This is the output flange of an air-driven actuator. Depths are from the tool face, angles from one tool thread.

1. Tooling: four 1/4-20 threads on a 90 mm circle; two 1/4 in dowels on an 86 circle, at 45 and 225 degrees.
2. Loads: 200 N sideways 27 mm above the face, 485 N sideways at depth 28.7, 370 N down, 3.7 N m of torque.
3. Its bearing is 63.5 mm outside, upper face at depth 5.25.
4. A steel ring, 81.5 across, depth 9.5 to 13.1, clamps the race from below with M3 screws on a 73.6 circle at 12.5, 79, 126, 192.5, 259 and 306 degrees, and a 3 mm dowel at 159.5.
5. A fixed ring, 53.8 across and 31.5 inside, reaches depth 3.85; the deck lies at 14, and the floor inside the ring at 13.2.
6. A hardened pinion, turned by two racks, drives it and ends flush: 20 teeth, one of them at 45 degrees, module 1, shift 0.6, 22.8 over the tips.
7. Dusty, oily air. 1,200 a year.

Tooling screws need depth while the bearing needs room, so the disc is 12.7 mm thick and only its underside is hollowed. The tool threads lie outside the hollow and run through the full thickness, two diameters. At 101.6 mm across, 2.6 mm of metal stays outside them; inside, beside the ring's recess, it is only 0.8 mm. A tool screw must end within the 12.7 mm: the deck lies 1.3 mm below, and a longer screw would jam the swing.

It is turned from 6061-T6 bar, then milled, broached and hard anodised. The bearing seat, 63.52 mm, and the centre are bored in one chucking, so the pinion runs true to the bearing. The race slides in by hand. The seat, the ring's recess, the broached opening, the dowel holes and the threads are masked from the anodising: a layer of 0.05 mm grows by half its thickness on each wall, and would close the seat to 63.47 mm.

The relief over the fixed ring stops at depth 3.4, which leaves 0.45 mm of running clearance. A 30 mm hub keeps the full thickness round the pinion. Its opening is broached to the tooth form, 0.06 mm tight over the tips and 0.015 on each flank, so the flanks carry the torque and no key is needed. The pinion's roots stay 0.5 mm clear through the full thickness, so retaining compound fills the gaps and keeps the dust out.

The part in FreeCAD (millimetres):

```python
"""Table. Underside on z = 0, tool face on z = 12.7.
TABLE_TOP, BEARING_TOP and the names in _Z are heights over the actuator's base, which lies 43.4 under the tool face."""

import math
import FreeCAD as App
import Part
from FreeCAD import Vector

M3 = (3, 0.5, 2.5)
UNC_1_4 = (6.35, 25.4 / 20, 5.1)  # 1/4-20 UNC
DRILL_POINT = 118
EDGE = 0.4  # broken edges and lead-ins
MOUTH = 0.3  # chamfer at the mouth of a hole
DOWEL_D, DOWEL_DEPTH = 6.37, 7.5  # slip-fit holes for 1/4 in dowels
DOWEL_DRILL = (6.1, 8.2)  # their drill and its depth
PIN_SLIP_D = 3.1
PIN_DRILL_D = 2.8
PIN_DRILL_PAST = 0.8
TEETH, PRESSURE_ANGLE = 20, 20
MODULE, SHIFT = 1, 0.6
BACKLASH = 0.04  # off the pinion's teeth, and again off the rack's
PITCH_R = MODULE * TEETH / 2
ROOT_R = PITCH_R + (SHIFT - 1.25) * MODULE
TOOTH_PITCH = math.pi * MODULE
SPLINE_D, SPLINE_PRESS, SPLINE_BORE = 22.8, 0.06, 19.75  # the pinion's upper end, and the table's hole before broaching
SPLINE_FLANK_PRESS = 0.015  # on each flank, so that the flanks carry the torque and the racks' side load
SPLINE_ROOM_R = (SPLINE_D - SPLINE_PRESS) / 2
TABLE_D, TABLE_T, TABLE_TOP = 101.6, 12.7, 43.4
TABLE_Z = TABLE_TOP - TABLE_T
TOOL_PCD, TOOL_SINK_D = 90, 7.1  # four 1/4-20 threads
DOWEL_PCD, DOWEL_ANGLE = 86, 45
HUB_D, RECESS_D, RELIEF_Z = 30, 82, 40  # the underside
BEARING_OD = 63.5
BEARING_W = 6.35
BEARING_Z = 31.8
BEARING_TOP = BEARING_Z + BEARING_W
BEARING_SEAT_D = BEARING_OD + 0.02
OUTER_SHOULDER_D = BEARING_OD - 3
OUTER_HEEL_GAP = 0.06  # half the bearing's tolerance on width: the screws close it elastically, and clamp a race from full width to 0.13 under
OUTER_PCD = 73.6
OUTER_Z = BEARING_Z - 1.5
OUTER_T = 3.6
OUTER_SPREAD = 66.5  # four of the ring's screws stand this far round from the length of the actuator's body, so that the holes through it for their key clear its cylinders
RECESS_Z = OUTER_Z + OUTER_T + OUTER_HEEL_GAP
OUTER_THREAD, OUTER_DRILL = 7, 7.8
RING_PIN_ANGLE = 147
RING_PIN_DEPTH = 4.2
MARK_D = 2  # a spot in the underside: it lines up with one in the actuator's base when the ring's screws go in
MARK_X = -8
TABLE_MARK_Y = 43
TABLE_ANGLE = -12.5  # the table's angle on the actuator's body when the ring's screws go in


def polar(r, degrees):
    return Vector(r * math.cos(math.radians(degrees)), r * math.sin(math.radians(degrees)), 0)


def circle_of(pcd, count, start=0):
    return [polar(pcd / 2, start + 360 * k / count) for k in range(count)]


def point_of(d):
    """Length of a drill's point."""
    return d / 2 / math.tan(math.radians(DRILL_POINT / 2))


def turned(points):
    """A solid of revolution about Z from (radius, z) corners."""
    corners = [Vector(x, 0, z) for x, z in points]
    half = Part.Face(Part.makePolygon(corners + corners[:1]))
    return half.revolve(Vector(0, 0, 0), Vector(0, 0, 1), 360)


def blind_hole(d, depth, drill, drill_depth, mouth=MOUTH):
    """The room of a tapped or reamed hole below z = 0: chamfered mouth, full size to depth, then the drill and its point."""
    rim = [(d / 2 + mouth, 0), (d / 2, -mouth)] if mouth else [(d / 2, 0)]
    step = [(d / 2, -depth), (drill / 2, -depth)] if drill < d else []
    return turned([(0, 0), *rim, *step, (drill / 2, -drill_depth), (0, -drill_depth - point_of(drill))])


def through_hole(d, depth, top=MOUTH, bottom=MOUTH):
    """The room of a hole from z = 0 down through depth, chamfered at both mouths."""
    return turned([(0, 0), (d / 2 + top, 0), (d / 2, -top), (d / 2, bottom - depth), (d / 2 + bottom, -depth), (0, -depth)])


def flipped(shape):
    return shape.rotated(Vector(0, 0, 0), Vector(1, 0, 0), 180)


def on_table(place):
    """A place over the body, in the table's own coordinates."""
    return polar(math.hypot(place.x, place.y), math.degrees(math.atan2(place.y, place.x)) - TABLE_ANGLE)


OUTER_HOLES = [polar(OUTER_PCD / 2, half + a) for half in (0, 180) for a in (-OUTER_SPREAD, 0, OUTER_SPREAD)]
TABLE_RING_HOLES = [on_table(hole) for hole in OUTER_HOLES]
RING_PIN = polar(OUTER_PCD / 2, RING_PIN_ANGLE)
TABLE_RING_PIN = on_table(RING_PIN)
TABLE_MARK = on_table(Vector(MARK_X, TABLE_MARK_Y, 0))
TOOL_HOLES = circle_of(TOOL_PCD, 4)
TABLE_DOWELS = circle_of(DOWEL_PCD, 2, DOWEL_ANGLE)
BASE_R = PITCH_R * math.cos(math.radians(PRESSURE_ANGLE))
FILLET_R = ROOT_R + 0.3 * MODULE
FIRST_TOOTH = DOWEL_ANGLE  # a tooth points at each dowel hole


def flank(tip_r, tight=0, count=6):
    """Points (radius, degrees off the tooth's middle) of the involute, from the root fillet to tip_r; tight comes off the flank."""
    def involute(r):
        roll = math.sqrt(max(r * r / BASE_R ** 2 - 1, 0))
        return roll - math.atan(roll)
    thickness = TOOTH_PITCH / 2 + 2 * SHIFT * MODULE * math.tan(math.radians(PRESSURE_ANGLE)) - BACKLASH - 2 * tight
    half = thickness / 2 / PITCH_R + involute(PITCH_R)
    radii = [FILLET_R + (tip_r - FILLET_R) * k / (count - 1) for k in range(count)]
    return [(r, math.degrees(half - involute(r))) for r in radii]


def spline(points):
    curve = Part.BSplineCurve()
    curve.interpolate(points)
    return curve.toShape()


def gear_outline(tip_r, tight=0):
    side, step = flank(tip_r, tight), 360 / TEETH
    edges = []
    for k in range(TEETH):
        at = FIRST_TOOTH + k * step
        edges += [
            spline([polar(r, at - a) for r, a in side]),
            Part.Arc(polar(tip_r, at - side[-1][1]), polar(tip_r, at), polar(tip_r, at + side[-1][1])).toShape(),
            spline([polar(r, at + a) for r, a in side[::-1]]),
            Part.Arc(polar(FILLET_R, at + side[0][1]), polar(ROOT_R, at + step / 2), polar(FILLET_R, at + step - side[0][1])).toShape(),
        ]
    return Part.Face(Part.Wire(edges))


HUB_LEAD = (SPLINE_D - SPLINE_BORE) / 2  # in the table, over the whole depth of the spline's teeth
RECESS_DEPTH, SEAT_DEPTH, RELIEF_DEPTH = RECESS_Z - TABLE_Z, BEARING_TOP - TABLE_Z, RELIEF_Z - TABLE_Z

r = TABLE_D / 2
table = turned([
    (SPLINE_BORE / 2, TABLE_T), (SPLINE_BORE / 2, HUB_LEAD), (SPLINE_BORE / 2 + HUB_LEAD, 0), (HUB_D / 2 - EDGE, 0), (HUB_D / 2, EDGE),
    (HUB_D / 2, RELIEF_DEPTH), (OUTER_SHOULDER_D / 2, RELIEF_DEPTH), (OUTER_SHOULDER_D / 2, SEAT_DEPTH), (BEARING_SEAT_D / 2, SEAT_DEPTH),
    (BEARING_SEAT_D / 2, RECESS_DEPTH + EDGE), (BEARING_SEAT_D / 2 + EDGE, RECESS_DEPTH), (RECESS_D / 2, RECESS_DEPTH),
    (RECESS_D / 2, MOUTH), (RECESS_D / 2 + MOUTH, 0), (r - EDGE, 0), (r, EDGE), (r, TABLE_T - EDGE), (r - EDGE, TABLE_T)])
table = table.cut(gear_outline(SPLINE_ROOM_R, SPLINE_FLANK_PRESS).extrude(Vector(0, 0, TABLE_T)))

top, recess = Vector(0, 0, TABLE_T), Vector(0, 0, RECESS_DEPTH)
tool_hole = through_hole(UNC_1_4[0], TABLE_T, top=(TOOL_SINK_D - UNC_1_4[0]) / 2)
holes = [tool_hole.translated(place + top) for place in TOOL_HOLES]
dowel_hole = blind_hole(DOWEL_D, DOWEL_DEPTH, *DOWEL_DRILL)
holes += [dowel_hole.translated(place + top) for place in TABLE_DOWELS]
ring_hole = flipped(blind_hole(M3[0], OUTER_THREAD, M3[2], OUTER_DRILL))
holes += [ring_hole.translated(place + recess) for place in TABLE_RING_HOLES]
pin_hole = flipped(blind_hole(PIN_SLIP_D, RING_PIN_DEPTH, PIN_DRILL_D, RING_PIN_DEPTH + PIN_DRILL_PAST))
holes.append(pin_hole.translated(TABLE_RING_PIN + recess))
holes.append(Part.makeCone(MARK_D / 2, 0, MARK_D / 2, TABLE_MARK))

result = table.cut(holes).removeSplitter()
Part.show(result)
```
